- Drives a rodless cylinder's carriage by pushing on its yoke; two work back to back. Distances are from the carriage's middle.
- Barrel: 25 H12 bore, anodised. This part also guides the carriage in it.
- Yoke: end face at 20, 20 mm wide within a 23 mm circle, with a 12 H7 bore. M3 cross screw at 11.
- A sealing band, 8 mm wide, closes a slot in the bore's top. At the yoke its underside is 5.6 mm below the bore's crown. This part must lift it back, on bends of 28 mm radius and 22°, before the seal.
- Piston seal 25 × 18 × 3.5. Floating cushion seal 10 × 15 × 4.
- At the end of travel a 10 mm spigot stands 24.5 mm deep in this part, whose face rests on a 22 mm rubber washer.
- 393 N at 8 bar, 1.5 m/s, 5 to 50 °C, damp air; 3,000 a year.

Acetal slides well on anodised aluminium and hardly swells. Nylon soaked with water can grow by more than the 0.8% that the play allows.

The skirt is 24.8 mm, which leaves 0.2 mm in the smallest bore. At 50 °C heat takes about 0.065 mm of that.

The band sets the length. Its ramp starts at 20 and is flush near 45.5, so the seal groove lies from 48 to 52 and the face at 53.5. Four ribs join the hub to the flange: three push on the yoke, and the fourth is cut to the ramp and lifts the band.

The long body has room for a well 27 mm deep, 2.5 mm more than the spigot needs. The cushion seal has a 4.6 mm groove near the mouth, so that it can float.

It is moulded along its axis. Skirt, tail and seal grooves are turned afterwards, for accuracy and to avoid slides in the mould. The 12.05 mm tail is a press fit. Two crossed grooves in the face let air in between face and washer when the piston starts back.

CAD program (FreeCAD, mm):

```python
"""Piston."""

import FreeCAD as App
import Part
from FreeCAD import Vector
from math import cos, radians, sin, tan

LENGTH = 260
CAP = 20
BARREL = LENGTH - 2 * CAP
BORE = 25
STROKE = 100
DIP, DIP_R, DIP_ANGLE = 5.6, 28, 22  # the sealing band's way through the yoke: depth, bend radius, angle
BOSS_L = 5
BUFFER_T = 1.5
YOKE_L = 40
YOKE_BORE = 12
PIN_X = 11
PISTON_X = BARREL / 2 - BOSS_L - BUFFER_T - STROKE / 2
PISTON_D, SKIRT_X, SKIRT_BORE, FLANGE_X = 24.8, 33, 20.6, 45.5
SEAL_X = (48, 52)
SEAL_D = 18
RIM_D = 22
CUSHION_X, CUSHION_D, MOUTH_D = (47.7, 52.3), 15, 12.8  # groove in which the cushion seal floats
WELL_D, WELL_X, HUB_D, HUB_END_D = 11.4, 26.5, 15, 14.2
TAIL_D, TAIL_X, TAIL_BORE, WEB = YOKE_BORE + 0.05, 2, 6.6, 2.5  # pressed into the yoke
RIB, RIB_END_R, BAND_WAY, BAND_GAP = 2, 11.5, 8.8, (0.5, 0.15)  # gap under the band: at the yoke, at the flange
AIR_GROOVE, PIN_CLEAR = (2, 0.6), 3.2
TURN_STOCK, CORE_DRAFT = 0.3, 0.6


def turned(outline):
    """A round body about X from its half section: (x, radius)."""
    points = [Vector(x, 0, radius) for x, radius in outline]
    face = Part.Face(Part.makePolygon(points + points[:1]))
    return face.revolve(Vector(0, 0, 0), Vector(1, 0, 0), 360)


def drafted(section, end, taper):
    """A body from the flange to x = end, narrowing by the taper; section(off) gives its (y, z) corners, grown by off."""
    lean = (FLANGE_X - end) * tan(radians(taper))
    wires = []
    for x, off in ((FLANGE_X, 0), (end, -lean)):
        points = [Vector(x, y, z) for y, z in section(off)]
        wires.append(Part.makePolygon(points + points[:1]))
    return Part.makeLoft(wires, True, True)


def band_opening(off):
    """Section of the skirt's opening for the inner band."""
    y = BAND_WAY / 2 + off
    return [(-y, -off), (y, -off), (y, BORE + off), (-y, BORE + off)]


def rib_cross(off):
    """Section of the four ribs."""
    w, y, z = (RIB + 0.3) / 2 + off, BORE / 2 + off, BORE + off
    return [(y, -w), (y, w), (w, w), (w, z), (-w, z), (-w, w),
            (-y, w), (-y, -w), (-w, -w), (-w, -z), (w, -z), (w, -w)]


def slope(radius, angle, rise):
    """Straight length between the two arcs of a band's ramp, and the ramp's run."""
    straight = (rise - 2 * radius * (1 - cos(radians(angle)))) / sin(radians(angle))
    return straight, 2 * radius * sin(radians(angle)) + straight * cos(radians(angle))


def ramp(x, z, radius, angle, rise):
    """A band's way from one level up to the next: its edges and its last point."""
    start = Vector(x, 0, z)
    end = start + Vector(slope(radius, angle, rise)[1], 0, rise)

    def bend(a):
        return Vector(radius * sin(radians(a)), 0, radius * (1 - cos(radians(a))))

    first, last = start + bend(angle), end - bend(angle)
    edges = [
        Part.Arc(start, start + bend(angle / 2), first).toShape(),
        Part.LineSegment(first, last).toShape(),
        Part.Arc(last, end - bend(angle / 2), end).toShape(),
    ]
    return edges, end


def piston_well():
    """The room for the cushion spigot, as moulded."""
    return turned([(WELL_X, 0), (WELL_X, WELL_D / 2 - 0.2), (CUSHION_X[0], WELL_D / 2), (CUSHION_X[0], MOUTH_D / 2 - 0.06), (PISTON_X, MOUTH_D / 2), (PISTON_X, 0)])


def piston_moulding():
    """The piston with stock on its skirt and tail, and without its seal grooves."""
    root, skirt, tail = YOKE_L / 2, PISTON_D / 2 + TURN_STOCK, TAIL_D / 2 + TURN_STOCK
    # skirt, open on top for the inner band
    piston = turned([(SKIRT_X, SKIRT_BORE / 2), (SKIRT_X, skirt - 0.15), (FLANGE_X, skirt), (FLANGE_X, SKIRT_BORE / 2 - 0.15)])
    piston = piston.cut(drafted(band_opening, SKIRT_X, -CORE_DRAFT))
    # tail, hub, flange and head
    core = turned([(TAIL_X, 0), (TAIL_X, tail - 0.1), (root, tail + 0.1), (root, HUB_END_D / 2), (WELL_X, HUB_D / 2 - 0.2), (FLANGE_X, HUB_D / 2), (FLANGE_X, skirt),
                   (SEAL_X[0], skirt + 0.05), (SEAL_X[0], RIM_D / 2 + 0.06), (PISTON_X, RIM_D / 2), (PISTON_X, 0)])
    piston = piston.fuse(core).removeSplitter()
    # ribs: three push on the yoke, the fourth lifts the band back into its seat
    ribs = drafted(rib_cross, root, CORE_DRAFT)
    ribs = ribs.common(turned([(root, 0), (root, RIB_END_R), (FLANGE_X, PISTON_D / 2), (FLANGE_X, 0)]))
    piston = piston.fuse(ribs).removeSplitter()
    z = BORE / 2 - DIP - BAND_GAP[0]
    way, end = ramp(root, z, DIP_R, DIP_ANGLE, DIP + BAND_GAP[0] - BAND_GAP[1])
    rest = Part.makePolygon([end, Vector(PISTON_X, 0, end.z + 0.2), Vector(PISTON_X, 0, BORE), Vector(root, 0, BORE), Vector(root, 0, z)])
    band = Part.Face(Part.Wire(way + rest.Edges))
    band.translate(Vector(0, -1.5 * RIB, 0))
    piston = piston.cut(band.extrude(Vector(0, 3 * RIB, 0)))
    piston = piston.cut(piston_well())
    piston = piston.cut(turned([(TAIL_X, 0), (TAIL_X, TAIL_BORE / 2), (WELL_X - WEB, TAIL_BORE / 2 - 0.25), (WELL_X - WEB, 0)]))
    # grooves that let air past the buffer
    width, depth = AIR_GROOVE
    piston = piston.cut(Part.makeBox(depth, BORE, width, Vector(PISTON_X - depth, -BORE / 2, -width / 2)))
    piston = piston.cut(Part.makeBox(depth, width, BORE, Vector(PISTON_X - depth, -width / 2, -BORE / 2)))
    return piston.removeSplitter()


r, root = PISTON_D / 2, YOKE_L / 2
piston = piston_moulding()
piston = piston.cut(turned([(TAIL_X, TAIL_D / 2 - 0.5), (TAIL_X + 0.5, TAIL_D / 2), (root, TAIL_D / 2), (root, r), (SEAL_X[0], r), (SEAL_X[0], SEAL_D / 2),
                            (SEAL_X[1], SEAL_D / 2), (SEAL_X[1], BORE), (TAIL_X, BORE)]))
piston = piston.cut(turned([(CUSHION_X[0], 0), (CUSHION_X[0], CUSHION_D / 2), (CUSHION_X[1], CUSHION_D / 2), (CUSHION_X[1], 0)]))
piston = piston.cut(Part.makeCylinder(PIN_CLEAR / 2, BORE, Vector(PIN_X, -BORE / 2, 0), Vector(0, 1, 0)))

result = piston.removeSplitter()
Part.show(result)
```
